This is the right-hand bottom member of a van's welded aluminium cargo frame. Lengths run from the midpoint between the axles, plus to the rear. It lies at 660 mm height on steel bearers, the widest gap between them being 770 mm, and must reach from -1,620 to 1,674 mm. The skin's back is 648.5 mm from the van's middle; cross tubes meet the part at 608.5 mm. M8 bolts in 16 mm sleeves pass 622 mm from the middle at -1,320, 25 and 1,320 mm. Rainwater comes down hollow posts at -1,190 and 1,458 mm and must get out below. The front wheel arch's liner lies flat against the part's underside from -1,205 to -945 mm, out to 642 mm from the van's middle, and slopes down at 45 degrees from both ends of that flat. Hatch hinges need 4.2 mm tapping screws in the outer face, 678 mm high, at -447, -411, 352 and 388 mm. A 100 kg loader may step on it; 800 a year.

Between skin and cross tubes there are 40 mm, so I use 40 x 40 x 2 tube in 6063-T6, which welds to the rest of the frame. It is 3,294 mm long in one piece, with no joint to leak or align.

A loader in the middle of the widest gap makes 981 N x 770 / 4 = 189 N m. On 3,670 mm³ that is 51 MPa.

The bolts sit 6.5 mm inboard of the tube's middle. Their 16 mm holes go through both walls and take welded-in sleeves, since a bolt would crush a 2 mm tube. Holes of 10 mm through top and bottom take the posts' water, clear of the bearers. The rear pair lets it fall through, but straight under the front post a lower hole would be shut by the arch liner, 15 mm inside the liner's flat. So that hole in the bottom wall sits 30 mm further forward, at -1,220 mm, where the liner lies 15 mm lower; the hole in the top wall stays under its post. Four 3.3 mm holes in the outer wall only are pilots for the hinge screws. All holes are drilled in one jig.

CAD program (CadQuery, mm):

```python
"""Right sill. x and z start from the tube's middle, 628.5 right of the van's middle and 680 high; y is the brief's length. The outer face is at -x."""

import cadquery as cq

HALF = 650
BELT = 665
SKIN = 1.5
FACE_X = HALF - SKIN
TAIL_SEAM = 1674
DOOR_Y = 134
DOOR_HALF = 1302
HATCH_HINGE_Y = (-429, 370)
DECK = 660
SILL_BOLT_X = 622
SILL_BOLT_Y = (-1320, 25, 1320)
FRAME_SLEEVE = 16
POST = (40, 40, 2)
SILL_X = FACE_X - POST[0] / 2
BOX_FRONT = -1600
POST_Y = (DOOR_Y - DOOR_HALF - 22, DOOR_Y + DOOR_HALF + 22, TAIL_SEAM - POST[0] / 2)
DRAIN_D = 10
FRONT_OUTLET_Y = -1220  # in the bottom wall, ahead of the arch liner's flat


def drill(d, points, depth, plane="XY", offset=0, both=False):
    """Cutters for holes at points on a plane, running along its normal."""
    return (
        cq.Workplane(plane)
        .workplane(offset=offset)
        .pushPoints(points)
        .circle(d / 2)
        .extrude(depth, both=both)
    )


HATCH_SCREWS = [(y + dy, BELT + 13) for y in HATCH_HINGE_Y for dy in (-18, 18)]
s = -1

w, h, wall = POST
front = BOX_FRONT - w / 2

member = (
    cq.Workplane("ZX", origin=(0, front, 0))
    .rect(w, h)
    .rect(w - 2 * wall, h - 2 * wall)
    .extrude(TAIL_SEAM - front)
    .cut(drill(FRAME_SLEEVE, [(s * (SILL_BOLT_X - SILL_X), y) for y in SILL_BOLT_Y], h / 2, both=True))
    .cut(drill(DRAIN_D, [(0, y) for y in POST_Y[:2]], h / 2))
    .cut(drill(DRAIN_D, [(0, y) for y in (FRONT_OUTLET_Y, POST_Y[1])], -h / 2))
    .cut(drill(3.3, [(y, z - DECK - h / 2) for y, z in HATCH_SCREWS], -s * wall, "YZ", offset=s * w / 2))
)

result = member
```
